A foot pump's frame is two upright steel rails. Three identical rods tie them together: one is the pedal's hinge, one anchors the return spring and one closes the rear.

- The rails' webs are 1.5 mm thick, with inner faces 78 mm apart and 4.3 mm holes in line.
- The rods must set that spacing and hold the rails for good.
- At the hinge, two lever arms with 6.3 mm holes turn on the rod, centred 34.5 mm either side of the middle.
- Spring coils of 7.6 mm bore also sit on the hinge rod.
- Worst load: 735 N from each arm, across the rod.
- Used outdoors in the wet.
- 600,000 a year.

The rod has to be spacer, hinge and fastener in one. I make it 6 mm thick, which turns freely in the arms' 6.3 mm holes and passes through the coils. The thick part is 78 mm long, so its shoulders set the rails' spacing.

At each end a 4 mm tenon passes through the web and is riveted over into a head 7 mm across and 1.2 mm high. No nut can work loose.

Each arm pushes 5.25 mm from the middle of the nearest web, so the bending stress is 735 x 5.25 / 21.2 mm³ = 182 MPa. Shear in the tenon is 735 / 12.6 = 58 MPa.

The material is C10C, soft enough to rivet. At 600,000 a year the tenons are extruded by cold heading, which wastes no bar. Zinc plating goes on before fitting.

CAD program (CadQuery, mm):

```python
"""Cross rod. Shouldered between the rails, and riveted over outside them."""

import cadquery as cq

RAIL_Y = 40.5
RAIL_T = 1.5
PIN_D = 6
TENON_D = 4
ROD_HEAD_D = 7
ROD_HEAD_H = 1.2

shoulder = RAIL_Y - RAIL_T
half = [(PIN_D / 2, shoulder), (TENON_D / 2, shoulder), (TENON_D / 2, RAIL_Y), (ROD_HEAD_D / 2, RAIL_Y),
        (ROD_HEAD_D / 2, RAIL_Y + ROD_HEAD_H), (1.8, RAIL_Y + ROD_HEAD_H), (0, RAIL_Y + 0.4)]

result = (
    cq.Workplane("XZ")
    .polyline(half + [(r, -z) for r, z in half[::-1]])
    .close()
    .revolve(360, (0, 0), (0, 1))
)

# Shoulder edges, then the outer rims of the heads
result = result.edges("%CIRCLE").edges(cq.selectors.RadiusNthSelector(2)).fillet(0.3)
result = result.edges("%CIRCLE").edges(cq.selectors.RadiusNthSelector(-1)).edges(">Z or <Z").fillet(1)
```
